A toothed pulley slides on a motor shaft against no shoulder. I need the piece that holds it along the shaft and keeps the belt from running off the front. A key takes the torque.

Datum is the pulley's front face. The shaft's end, 35 mm across, stands 2 mm behind it, inside the pulley's 35 mm bore, and has two M6 threads 16 mm apart. The pulley has two M5 threads 45 mm apart, in the same row. It measures 64.8 mm over the teeth, and the belt's back runs at about 70 mm across.

A belt guard begins 23 mm in front of the datum, and the screw heads must stay behind it. It works in the wet. 2,000 a year.

One turned disc of C45 does both jobs. A spigot 34.9 mm across and 2 mm long enters the pulley's bore and bears on the shaft's end, while the face round it bears on the pulley. The two M6 screws pull the disc to the shaft, and the two M5 screws pull the pulley to the disc, so the pulley can move neither way.

The rim is 74 mm across, 2 mm higher than the belt's back. Beyond the teeth it thins from 3 to 2.2 mm, so it leans away from the belt and leads it in.

At 3 mm thick, the disc leaves 20 mm to the guard for washers and heads. The holes are 6.6 and 5.5 mm, with play enough for both pairs to line up. It is parted off the bar, drilled in a jig and oiled against rust; in the wet it needs oil again in service.

The model, in FreeCAD:

```python
"""End plate. The pulley's outer flange: its spigot enters the pulley's bore and bears on the shaft's end.

z = 0 is the disc's front face and z runs toward the motor, so the pulley's front face, the datum, lies at z = 3.
SHAFT_OUT and PULLEY_AT are counted from the motor's flange face: the shaft's end stands 65 mm in front of it, the datum 67 mm.
"""

import math
import FreeCAD as App
import Part
from FreeCAD import Vector

LEAD_IN = 0.5
SHAFT_D = 35
SHAFT_OUT = 65
PULLEY_TEETH, BELT_PITCH, PITCH_LINE = 26, 8, 0.686
PULLEY_D = round(PULLEY_TEETH * BELT_PITCH / math.pi - 2 * PITCH_LINE, 2)
PULLEY_AT = -67
PULLEY_FLANGE_D = 74
PLATE_T, PLATE_RIM_T = 3, 2.2
INNER_SCREWS = 16
INNER_HOLE = 6.6
OUTER_SCREWS = 45
OUTER_HOLE = 5.5


def polar(radius, degrees):
    return radius * math.cos(math.radians(degrees)), radius * math.sin(math.radians(degrees))


def bolt_circle(pcd, count, first):
    return [polar(pcd / 2, first + 360 * k / count) for k in range(count)]


def half_section(*corners):
    """A face to revolve about z. A corner is (diameter, z)."""
    points = [Vector(d / 2, 0, z) for d, z in corners]
    return Part.Face(Part.makePolygon(points + points[:1]))


PLATE_H = PLATE_T - SHAFT_OUT - PULLEY_AT
PLATE_PROFILE = [
    (PULLEY_FLANGE_D - 2 * 0.4, 0),
    (PULLEY_FLANGE_D, 0.4),
    (PULLEY_FLANGE_D, PLATE_RIM_T),
    (PULLEY_D, PLATE_T),
    (SHAFT_D - 0.1, PLATE_T),
    (SHAFT_D - 0.1, PLATE_H - LEAD_IN),
    (SHAFT_D - 0.1 - 2 * LEAD_IN, PLATE_H),
]

plate = half_section((0, 0), *PLATE_PROFILE, (0, PLATE_H)).revolve(Vector(0, 0, 0), Vector(0, 0, 1), 360)
for pcd, hole in ((INNER_SCREWS, INNER_HOLE), (OUTER_SCREWS, OUTER_HOLE)):
    for x, y in bolt_circle(pcd, 2, 90):
        plate = plate.cut(Part.makeCylinder(hole / 2, 2 * PLATE_H, Vector(x, y, -PLATE_H / 2)))

result = plate
Part.show(result)
```
